By hand, without tools, a drone's crew locks each arm to the body with this ring. Counting outward from the face of the body's socket: the socket has an M40 x 1.5 thread from 0 back to -8.35 mm, then a groove 37.2 mm in diameter with a rubber ring of 2 mm cord that is there to stop shaking loose, and a 42 mm shoulder at -11.5 mm. The arm brings a flange 38 mm across and 3 mm thick against the face, a 35 mm neck behind it, and its own tube, 37 mm across, from 7 mm on. The ring goes on before the tube and must not get lost; lift bends the joint with 9.7 N m, which can pull on one side of the flange with 260 N. It lives in rain and grit, and 2,000 a year are needed.

Thread, lip and rubber seat all share one axis, so this is a turned part, from aluminium 6061-T6 tube, anodised against wear and weather.

The lip's bore of 35.3 mm runs free on the neck but can't pass the flange or the arm's tube, which makes the ring captive. It ends at 6.5 mm, half a millimetre short of the tube. As the crew unscrews it, it therefore backs against the tube and pushes the arm out, so nobody has to tug at the connector.

The lip is 3.5 mm thick. About 6 mm of thread engage, four turns, which is ample for 260 N and quick to undo. A relief behind the thread gives the tool room to run out.

At the inner end the mouth opens to 40.6 mm. Over the 37.2 mm groove this leaves 1.7 mm for the 2 mm cord, a squeeze of 15% that brakes the ring. The outside is 45 mm, a good size for a gloved hand. On a smooth ring, though, a wet glove can slip before the ring is tight or free of its brake, so a straight knurl of 1 mm pitch runs all round, from -8 to 3 mm. Its 141 grooves are 0.4 mm deep and leave at least 1.8 mm of wall. The knurl is rolled before the ring is bored, while the wall is still thick enough to bear the pressure.

The model, in CadQuery:

```python
"""Collar."""

import cadquery as cq

LEAD_IN = 0.5
THREAD_D = 40
GROOVE_W = 3.15
FLANGE_T = 3
COLLAR_D, COLLAR_FROM, COLLAR_TO, COLLAR_EDGE = 45, -11.2, 6.5, 1
COLLAR_MOUTH_D, COLLAR_MOUTH_END, COLLAR_LIP_D = 40.6, -7.6, 35.3
COLLAR_KNURL, KNURL_GROOVES, KNURL_DEPTH = (-8, 3), 141, 0.4  # straight, 1 mm pitch, rolled before boring


def revolved(profile):
    """The closed outline [(radius, z), ...] turned about z."""
    return cq.Workplane("XZ").polyline(profile).close().revolve(360, (0, 0, 0), (0, 1, 0))


def collar_outside():
    r = COLLAR_D / 2
    return [(r - LEAD_IN, COLLAR_FROM), (r, COLLAR_FROM + LEAD_IN), (r, COLLAR_TO - COLLAR_EDGE), (r - COLLAR_EDGE, COLLAR_TO)]


def collar_inside(thread_d=THREAD_D):
    """From the lip to the mouth."""
    mouth, relief = COLLAR_MOUTH_D / 2, FLANGE_T - GROOVE_W
    return [(COLLAR_LIP_D / 2, COLLAR_TO), (COLLAR_LIP_D / 2, FLANGE_T), (mouth, FLANGE_T), (mouth, relief), (thread_d / 2, relief),
            (thread_d / 2, COLLAR_MOUTH_END + mouth - thread_d / 2), (mouth, COLLAR_MOUTH_END), (mouth, COLLAR_FROM + 0.8), (mouth + 0.4, COLLAR_FROM)]


past = 1.2 * KNURL_DEPTH  # each 90 degree groove is cut from beyond the surface
groove = cq.Sketch().polygon([(0, 0), (past, -past), (past, past), (0, 0)])
knurl = (
    cq.Workplane("XY")
    .polarArray(COLLAR_D / 2 - KNURL_DEPTH, 180 / KNURL_GROOVES, 360, KNURL_GROOVES)
    .placeSketch(groove)
    .extrude(COLLAR_KNURL[1] - COLLAR_KNURL[0])
    .translate((0, 0, COLLAR_KNURL[0]))
)

result = revolved(collar_outside() + collar_inside()).cut(knurl)
```
